Each feed cylinder of the rig needs a closure that keeps its gland in the barrel's open lower end. The barrel is 325 outside and 250 inside, and its end wall can be tapped. The rod is 180.

The gland is cast iron. Its flange, 262 across and 10 thick, lies against the barrel's end face. Oil at up to 22.4 MPa pushes the gland outward over the area between rod and bore. A wiper ring, 196 outside and 10 high, must sit directly below the gland and bear on the rod. Drilling water and grit run down the rod. Someone must be able to change the seals from below with hand tools. With four cylinders a rig, that makes 48 a year.

The oil pushes with 529 kN (22.4 MPa on 23,640 mm2). Eighteen M20 screws on a circle of 290, near the middle of the barrel's wall, take 29 kN each, or about 120 MPa.

The ring is S355 plate, flame-cut to 335 across and 40 thick, so the screw heads sit wholly on it. From the top a seat of 263 is milled 10 deep. It takes the gland's flange exactly, and the ring closes on the barrel's face. Below the seat 30 of plate remain, with 21 MPa of shear round the flange.

A second step of 196 goes 10 deeper and holds the wiper, trapped by the gland above it. The bore of 186 clears the rod by 3 all round, so steel never touches chrome. Only the two seats need milling.

The part in OpenSCAD (millimetres):

```openscad
// Gland ring.

$fn = 96;

CLEAR_20 = 22;
LEAD_IN = 1;
BARREL_D = 325;
GLAND_RING_T = 40;
GLAND_PCD = 290;
GLAND_SCREWS = 18;
GLAND_SEAT = [263, 10];  // diameter, depth
GLAND_RING_BORE = 186;
ROD_WIPER = [196, 10];   // diameter, depth
eps = 0.1;

module circle_of(pcd, count, start = 0) {
    for (k = [0 : count - 1])
        rotate([0, 0, start + k * 360 / count])
            translate([pcd / 2, 0, 0])
                children();
}

// Half section: bore, wiper groove and seat with a lead-in.
module ring_profile() {
    seat_z = GLAND_RING_T - GLAND_SEAT[1];
    wiper_z = seat_z - ROD_WIPER[1];
    polygon([
        [GLAND_RING_BORE / 2, 0],
        [BARREL_D / 2 + 5, 0],
        [BARREL_D / 2 + 5, GLAND_RING_T],
        [GLAND_SEAT[0] / 2 + LEAD_IN, GLAND_RING_T],
        [GLAND_SEAT[0] / 2, GLAND_RING_T - LEAD_IN],
        [GLAND_SEAT[0] / 2, seat_z],
        [ROD_WIPER[0] / 2, seat_z],
        [ROD_WIPER[0] / 2, wiper_z],
        [GLAND_RING_BORE / 2, wiper_z]
    ]);
}

module gland_ring() {
    difference() {
        rotate_extrude($fn = 288) ring_profile();
        circle_of(GLAND_PCD, GLAND_SCREWS, 10)
            translate([0, 0, -eps])
                cylinder(h = GLAND_RING_T + 2 * eps, d = CLEAR_20);
    }
}

gland_ring();
```
